All outside cables of a robot plug in at the rear of its base. Needed: the housing that carries the three panel connectors and covers the leads behind them.

Seen from the rear, measured from the middle of the panel, in mm:
- Four posts with M5 threads at ±70 across and ±40 up and down; their ends stand 55 off the base's wall.
- Connectors in one row at mid-height: M32 at 38 right, M25 at 4 left, M16 at 38 left. The panel may be up to 3 thick.
- An M5 earth stud at 10 right, 36 down, with bare metal round it.
- The recess in the base is 176 wide, and runs from 57 below the middle to 58 above.
- Leads fold back through a hatch in the wall, so the rear must be open.
- Plugs are pushed and pulled by hand. Dry hall, 5 to 40 °C. 300 a year.

An open-backed tray does the whole job: its face is the connector panel and its four sides shut the gap to the wall. I cut it from 1.5 mm DC01 by laser and fold the sides. Powder coat protects it, masked round the earth stud.

The outside is 168 × 110, which leaves 4 mm at each side of the recess and 2 to 3 mm below and above. The depth is 56. With the panel's inner face on the 55 mm posts, the sides end 0.5 mm short of the wall, so the posts carry the box and the sides do not grind on the casting's paint.

The connector holes are 0.5 mm over thread size: 32.5, 25.5 and 16.5. The screws sit near the panel's corners, close to the folded sides, where the sheet is stiff against the push of a plug. The corners are left open by a bend's width.

The model, in OpenSCAD:

```openscad
// Connector box.

$fn = 96;

CLEAR_5 = 5.5;  // ISO 273
eps = 0.01;

function corners_of(half_x, half_y) = [for (i = [-1, 1], j = [-1, 1]) [i * half_x, j * half_y]];

CONNECTOR_BOX = [168, 110, 56];
CONNECTOR_SHEET = 1.5;
CONNECTOR_PLAY = 0.5;
CONNECTOR_POSTS = corners_of(70, 40);
// x from the panel's middle, to the right, and thread diameter
CONNECTORS = [
    [38, 32],   // power
    [-4, 25],   // encoder
    [-38, 16],  // tool
];
BOX_STUD = [10, -36];
STUD_D = 5;

module hole(d, z0, z1, at = [[0, 0]]) {
    for (p = at)
        translate([p[0], p[1], z0 - eps])
            cylinder(d = d, h = z1 - z0 + 2 * eps);
}

// A rectangle from y = bottom to y = top, with its two upper corners rounded.
module round_topped(width, bottom, top, radius) {
    hull() {
        for (side = [-1, 1])
            translate([side * (width / 2 - radius), top - radius])
                circle(r = radius);
        translate([-width / 2, bottom])
            square([width, top - radius - bottom]);
    }
}

// A U whose back lies under y = 0; its inside radius is one thickness.
module channel(width, depth, t) {
    difference() {
        round_topped(width, -depth, 0, 2 * t);
        round_topped(width - 2 * t, -depth - eps, -t, t);
    }
}

// A face with four folded sides; the corners stay open by a bend's width.
module folded_box(size, t) {
    width = size[0];
    height = size[1];
    depth = size[2];
    rotate([90, 0, 0])
        linear_extrude(height = height - 4 * t, center = true)
            channel(width, depth, t);
    rotate([90, 0, 90])
        linear_extrude(height = width - 4 * t, center = true)
            channel(height, depth, t);
}

difference() {
    folded_box(CONNECTOR_BOX, CONNECTOR_SHEET);
    hole(CLEAR_5, -CONNECTOR_SHEET, 0, CONNECTOR_POSTS);
    for (c = CONNECTORS)
        hole(c[1] + CONNECTOR_PLAY, -CONNECTOR_SHEET, 0, [[c[0], 0]]);
    hole(STUD_D, -CONNECTOR_SHEET, 0, [BOX_STUD]);
}
```
